Rubber tracks carry a mower on rollers. Every roller is a steel tube with one of these wheels at each end, running on the track's inner surface on both sides of its guide horns. Distances are from the roller's middle plane.

- Running diameter 116 mm.
- Guide horns reach out to 30 mm and stand 24 mm high; don't touch them.
- The track frame's side plate is at 61 mm.
- The tube has a 54 mm seat from 32 to 44 mm, with a 56 mm shoulder at 32 mm. The wheel is welded there, and the tube is bored for its bearings afterwards.
- Load: up to 1.2 kN on one wheel when the machine rests on a crest.
- The running edge mustn't cut the rubber.
- Mud, water, grit.
- 3200 wheels a year. The press available does single strokes only.

At 3200 a year a simple press tool pays, and a wheel pressed from sheet is far lighter than a turned one. The shape must come in one stroke, so it is a shallow dish in DC01, a drawing steel, 3.42 mm thick. The blank is about 140 mm across and the punch 109 mm, a draw ratio near 1.3, which is easy in one stroke.

The disc sits against the tube's shoulder at 32 mm, 2 mm clear of the horns. From there the rim turns outward to 52 mm, which leaves 9 mm to the side plate. The bend therefore faces the horns: its outer radius of 10.4 mm guides them in without an edge. The rubber carries a flat about 9 mm wide. Left square, as the shears leave it, the flat's outer corner would cut the rubber under load. It is therefore turned to a 1 mm radius after pressing, burr included, which costs 1 mm of the flat and a short lathe operation. Wear at this corner is still to be tested.

The pierced hole is 54.3 mm, loose on the 54 mm seat. A close fit would gain nothing, as the weld holds the wheel and the bearing bore is cut after it.

CAD program (build123d, mm):

```python
"""Roller wheel. A pressed dish, about the roller's middle plane."""

from build123d import *

T_COVER = 1.52
T_DECK = 2.66
T_FRAME = 3.42
T_PLATE = 4.76
T_LINK = 6.35
BEND_R = {T_COVER: 2, T_DECK: 3.5, T_FRAME: 4, T_PLATE: 5, T_LINK: 8}
ROLLER_R = 58
WHEEL_OUT = 52
WHEEL_IN = 32
WHEEL_SEAT = 54
WHEEL_HOLE, WHEEL_CORNER = WHEEL_SEAT + 0.3, 7
WHEEL_EDGE = 1  # turned after pressing, so that the sheared corner can't cut the rubber
UP = (0, 0, 1)


def outline(corners, plane=Plane.XY):
    """A face through corners (u, v), or (u, v, radius) where they are rounded."""
    with BuildSketch(plane) as sketch:
        Polygon(*[c[:2] for c in corners], align=None)
        for u, v, r in (c for c in corners if len(c) == 3):
            fillet(sketch.vertices().sort_by_distance((u, v, 0))[0], r)
    return sketch.sketch


def folded(line, t, r=None):
    """The section of a bent sheet: line is one face, and the metal lies to the right of it."""
    points, r = [Vector(*p) for p in line], r or BEND_R[t]
    ways = [(b - a).normalized() for a, b in zip(points, points[1:])]
    near, far = [], []
    for k, p in enumerate(points):
        a, b = ways[max(k - 1, 0)], ways[min(k, len(ways) - 1)]
        q = p + (a + b).cross(Vector(UP)) * (t / (1 + a.dot(b)))
        turn = a.cross(b).Z
        near.append((p.X, p.Y, r + t * (turn < 0)) if abs(turn) > 1e-6 else (p.X, p.Y))
        far.append((q.X, q.Y, r + t * (turn > 0)) if abs(turn) > 1e-6 else (q.X, q.Y))
    return near + far[::-1]


with BuildPart() as piece:
    section = folded([(ROLLER_R, WHEEL_OUT), (ROLLER_R, WHEEL_IN), (WHEEL_HOLE / 2, WHEEL_IN)], T_FRAME, WHEEL_CORNER)
    section[0] = (ROLLER_R, WHEEL_OUT, WHEEL_EDGE)
    revolve(outline(section, Plane.XZ), Axis.Z)

result = piece.part
```
